- Keeps a long, thin spring straight under a compressor's intake valve, and travels with the valve.
- Datum: the roof inside the valve, z down. The roof has a recess 11.5 mm across and 2 deep, and a 2 mm air jet opens in its middle. Control air from below must reach that jet freely.
- The spring is 10.2 mm outside and 9 inside, and pushes up with 4.4 to 5.3 N. The whole moving valve weighs 3.7 N, and the spring has to bear it even if 10% weak.
- The spring's lower part stands in a fixed pocket. With the valve open, the pocket's mouth is at z = 2 and its floor at z = 55. With the valve shut they are 35 mm further down.
- 3,000 a year, in air with some oil mist.

When the valve shuts, 37 mm of spring stands free between the pocket and the roof, and there it could buckle. A tube inside the coils prevents that. It is 42 mm long, so its tip still reaches 5 mm into the pocket when the valve is shut. When the valve is open, 13 mm remain to the pocket's floor.

The tube is 8.4 mm outside, 0.6 less than the spring's bore, with a chamfered tip. Its 11.4 x 2 collar fits the recess in the roof. The spring pushes against the collar and holds it there, so no fastener is needed.

A 5 mm bore runs right through. It has six times the jet's area, so the jet alone meters the air.

I turn it from aluminium bar and part it off. It weighs about 0.04 N. Brass would weigh 0.14, and a weak spring has only about 0.3 N to spare.

The model, in build123d:

```python
"""Spring arbor. Keeps the poppet's spring straight above the guide, and leads the control air to the jet. The spring holds its collar in the poppet's roof. Here z = 0 is that roof and z points up, against the brief's, so the tube hangs down to z = -42."""

from build123d import *

LEAD_IN = 1
ON_END = (Align.CENTER, Align.CENTER, Align.MIN)
GUIDE_POCKET = 11.5
ARBOR_D, ARBOR_BORE, ARBOR_L, ARBOR_COLLAR = 8.4, 5, 42, (GUIDE_POCKET - 0.1, 2)  # the tube in the poppet's slender spring; its collar: diameter, height


def barrel(d, low, high, mode=Mode.ADD, top_d=None):
    """Adds a round step about z to the piece that is being built, or bores one; with top_d it is a cone."""
    with Locations((0, 0, low)):
        if top_d is None:
            Cylinder(d / 2, high - low, align=ON_END, mode=mode)
        else:
            Cone(d / 2, top_d / 2, high - low, align=ON_END, mode=mode)


def bore(d, low, high, top_d=None):
    barrel(d, low, high, Mode.SUBTRACT, top_d)


def rims(*circles):
    """The round edges about z of the piece that is being built, each given as (diameter, z)."""
    return [edge for edge in edges().filter_by(GeomType.CIRCLE) if any(abs(2 * edge.radius - d) + abs(edge.arc_center - Vector(0, 0, z)) < 1e-4 for d, z in circles)]


collar, high = ARBOR_COLLAR
with BuildPart() as arbor:
    barrel(collar, 0, high)
    barrel(ARBOR_D, -ARBOR_L, 0)
    chamfer(rims((ARBOR_D, -ARBOR_L)), LEAD_IN)
    bore(ARBOR_BORE, -ARBOR_L, high)

result = arbor.part
```
